A folding knife's steel blade, 2.6 mm thick, swings between two steel handle plates held 3.6 mm apart. One bearing ring on each side must keep it central and let a flick of the finger carry it through half a turn. The rings sit on a 4.98 mm pivot. Measured from the pivot's axis, a locking leaf moves into the gap from 5.9 mm outward, and a detent ball runs on the blade from 6.9 mm outward; neither may be touched. The joint is oiled, but sweat and pocket grit get in. At two per knife, that makes 100,000 a year.

The gap leaves (3.6 − 2.6) / 2 = 0.5 mm a side, so that is the thickness. Phosphor bronze runs well against hardened steel with a little oil and withstands sweat.

A plain flat ring is enough. It is pierced and blanked in one stroke of a compound die, which keeps bore and rim concentric, then tumbled to take off the burrs.

The 5.2 mm bore leaves 0.11 mm a side on the pivot, so the ring drops on freely but stays captive. The 10 mm outside diameter gives a bearing face of 57 mm² to steady the blade sideways. Even with that play taken up, it stays nearly 0.8 mm clear of the locking leaf.

CAD program (CadQuery, mm):

```python
"""Washer."""

import cadquery as cq

WASHER_D, WASHER_T = 10, 0.5  # oiled, like the ball's track; the lock faces stay dry
PIVOT_CLEAR = 5.2

result = (
    cq.Workplane("XY")
    .circle(WASHER_D / 2)
    .circle(PIVOT_CLEAR / 2)
    .extrude(WASHER_T)
)
```
